Track rollers press a rubber belt onto the sand under a beach robot; 400 are needed a year. Distances run outward from the hull side. The fixed axle has a collar up to 14, a 33 mm shield up to 17, a 22 mm land for a 22 x 35 x 7 seal at 18 to 25, and a 17 mm journal with 6003 bearings (35 outside, creep-free type with O-rings in the outer ring) at 26 to 36 and 57 to 67. Its axis is 48 mm above the belt's inner face. Guide horns on the belt, 22 mm high, run at 5 to 23, and drive lugs begin at 91. A cap with a 35 mm spigot, 8 long, and a head 40 across and 12 high closes the outer end and mustn't stand out beyond 89. One roller may carry 700 N on a stone, at up to 140 rpm, in salt water and sand.

The belt leaves 68 mm between horns and lugs. A tread from 25 to 89 uses 64 of it, with 2 mm clear on each side. The axle's height fixes the diameter at 96 mm. Beside the horns the wheel narrows to a 46 mm neck, which leaves 25 mm of height for a 22 mm horn.

Acetal doesn't rust and turns cleanly from rod. The bearing seats are 0.08 mm under size for a press fit, with a 30 mm bore between them as a shoulder for both. Per degree, acetal grows about 0.0035 mm more than a 35 mm steel ring, so a seat turned at 20 °C has lost its press at about 43 °C, which a black roller reaches in the sun. From there on the O-rings in the outer rings keep the bearings from creeping; plain 6003 bearings won't do. The middle of the tread, at 57, lies between the two bearings, so neither is overhung. The inner seat runs on to take the seal.

A groove 34 mm deep is milled between the 8 mm rim and the hub. It takes out about 160 g and leaves an 18 mm web. The hub stops at 77, so the cap's head ends flush with the rim.

The part in OpenSCAD (millimetres):

```openscad
// Roller.

$fn = 192;

EDGE = 0.5;  // lead-in chamfers
ROLLER_D = 96;
ROLLER_RIM = 8;
ROLLER_WEB = 43;  // from the hull side to the floor of the groove between rim and hub
B6003 = [17, 35, 10, 22.8];
WHEEL_FROM = 15;
WHEEL_TO = 89;
WHEEL_BEARINGS = [26, 57];
WHEEL_BORE = 30;
WHEEL_NECK = 46;  // the horns run beside the neck, 2 clear of the tread
WHEEL_TREAD = 25;
HUB_CAP_H = 12;

ROLLER_DISH = ROLLER_D - 2 * ROLLER_RIM;
ROLLER_FLOOR = WHEEL_TO - HUB_CAP_H;

// The point at that distance from a towards b.
function toward(a, b, distance) = a + distance * (b - a) / norm(b - a);

// The half section of a turned piece from corners [diameter, z] or [diameter, z, chamfer].
module half_section(corners) {
    plain = [for (c = corners) [c[0] / 2, c[1]]];
    n = len(plain);
    polygon([
        for (k = [0 : n - 1])
            each (len(corners[k]) > 2
                ? [for (near = [plain[(k + n - 1) % n], plain[(k + 1) % n]])
                    toward(plain[k], near, corners[k][2])]
                : [plain[k]])
    ]);
}

// The corners of a wheel's bore, from that face inward and round its neck:
// two seats for 6003 bearings; the inner one takes the seal too.
function wheel_bore(face) =
    let (seat = B6003[1] - 0.08)
    [
        [seat, face, EDGE],
        [seat, WHEEL_BEARINGS[1]],
        [WHEEL_BORE, WHEEL_BEARINGS[1]],
        [WHEEL_BORE, WHEEL_BEARINGS[0] + B6003[2]],
        [seat, WHEEL_BEARINGS[0] + B6003[2]],
        [seat, WHEEL_FROM, EDGE],
        [WHEEL_NECK, WHEEL_FROM, EDGE],
        [WHEEL_NECK, WHEEL_TREAD]
    ];

module roller() {
    rotate_extrude()
        half_section(concat(
            [
                [ROLLER_D, WHEEL_TREAD, 2],
                [ROLLER_D, WHEEL_TO, 1],
                [ROLLER_DISH, WHEEL_TO, 1],
                // the groove between rim and hub
                [ROLLER_DISH, ROLLER_WEB],
                [WHEEL_NECK, ROLLER_WEB],
                [WHEEL_NECK, ROLLER_FLOOR]
            ],
            wheel_bore(ROLLER_FLOOR)
        ));
}

roller();
```
